The liquid tank of a spray drone is a closed HDPE moulding with 3 mm walls, and this neck makes its filling mouth on a round seat 114 mm across, flat but for a 4 mm edge radius. Measured up from the seat, it ends at 24 mm in a flat face for a foam seal and takes a screw cap whose square thread has a 99.6 mm crest bore, a 105 mm root and a 5 mm lead; below the thread a strap's ring, 101 mm bore and 1.5 mm thick, must lie loose and captive. Jugs need an opening of at least 75 mm, pesticide must not seep past the joint with the tank, and 2,000 are needed a year.

A joint that never seeps is best welded, so the neck is HDPE like the tank. A 92 mm spigot drops into a hole in the wall, and a 106 mm flange, 2 mm thick, gives the spin weld its face.

At 2,000 a year turning from thick tube needs no mould with a thread in it. The bore is 88 mm, which clears a jug's spout and leaves over 5 mm of wall behind the thread.

The thread is 104 mm outside with a 2.7 mm deep groove, and overlaps the cap's by 1.8 to 2.2 mm. A plain pilot, a chamfer and a slightly tapered crest help a hurried hand start the cap. Under the thread a relief of 98.2 mm diameter and 6.3 mm height holds the strap's ring, which the wider crest keeps on.

The part in build123d (millimetres):

```python
"""Filler neck."""

import math
from build123d import *

TANK_WALL = 3
NECK_D = 104
NECK_H = 24
NECK_BORE = 88
CAP_LEAD, NECK_RIDGE, GROOVE_TOOL, NECK_THREAD = 5, 2.7, 2.65, 20  # square thread
NECK_PILOT, NECK_CHAMFER, NECK_TAPER = 2, 2.5, 0.4  # pilot, chamfer and a tapered crest start the cap
CAP_RELIEF = 6.3
CAP_UNDERCUT = 0.2
RUN_OUT = NECK_RIDGE + CAP_UNDERCUT  # a thread's ends are chamfered at 45 degrees to below its root, so that they leave no feather
NECK_FLANGE = (106, 2)
NECK_SPIGOT = 92
CUT = Mode.SUBTRACT


def tan(angle):
    return math.tan(math.radians(angle))


def turned(profile, axis=Axis.Z, mode=Mode.ADD):
    """Revolves (radius, height) about Z, or (x, radius) about X; a third number rounds that corner."""
    with BuildSketch(Plane.XZ if axis == Axis.Z else Plane.XY, mode=Mode.PRIVATE) as section:
        Polygon(*(corner[:2] for corner in profile), align=None)
        for u, v, radius in (corner for corner in profile if len(corner) == 3):
            fillet(section.vertices().sort_by_distance((u, v, 0))[0], radius)
    revolve(section.sketch.faces(), axis, mode=mode)


def ridges(start, root, crest, lead, width, turns, flank=30):
    """A right-hand thread about Z, in half turns; it starts on +x at the height start."""
    foot = root + math.copysign(0.3, root - crest)
    wide, narrow = width / 2 + 0.3 * tan(flank), width / 2 - abs(root - crest) * tan(flank)
    section = Face(Wire.make_polygon([(foot, 0, start - wide), (crest, 0, start - narrow), (crest, 0, start + narrow), (foot, 0, start + wide)]))
    half = Solid.sweep(section, Wire([Edge.make_helix(lead, lead / 2, root, center=(0, 0, start))]), is_frenet=True)
    return [Pos(0, 0, k * lead / 2) * Rot(0, 0, 180 * k) * half for k in range(round(2 * turns))]


def square_groove(start, mouth, floor):
    return ridges(start, mouth, floor, CAP_LEAD, GROOVE_TOOL, 4, 0)


d = NECK_D
high = NECK_H
bore = NECK_BORE
flange = NECK_FLANGE
spigot = NECK_SPIGOT

(wide, thick), root = flange, d / 2 - NECK_RIDGE - CAP_UNDERCUT
with BuildPart() as neck:
    turned([(bore / 2, -TANK_WALL), (spigot / 2, -TANK_WALL), (spigot / 2, 0), (wide / 2, 0), (wide / 2, thick), (root, thick), (root, thick + CAP_RELIEF),
            (d / 2, thick + CAP_RELIEF + RUN_OUT), (d / 2 - NECK_TAPER, high - NECK_PILOT - NECK_CHAMFER), (root, high - NECK_PILOT), (root, high), (bore / 2, high)])
    add(square_groove(high - NECK_THREAD, d / 2, d / 2 - NECK_RIDGE), mode=CUT)

result = neck.part
```
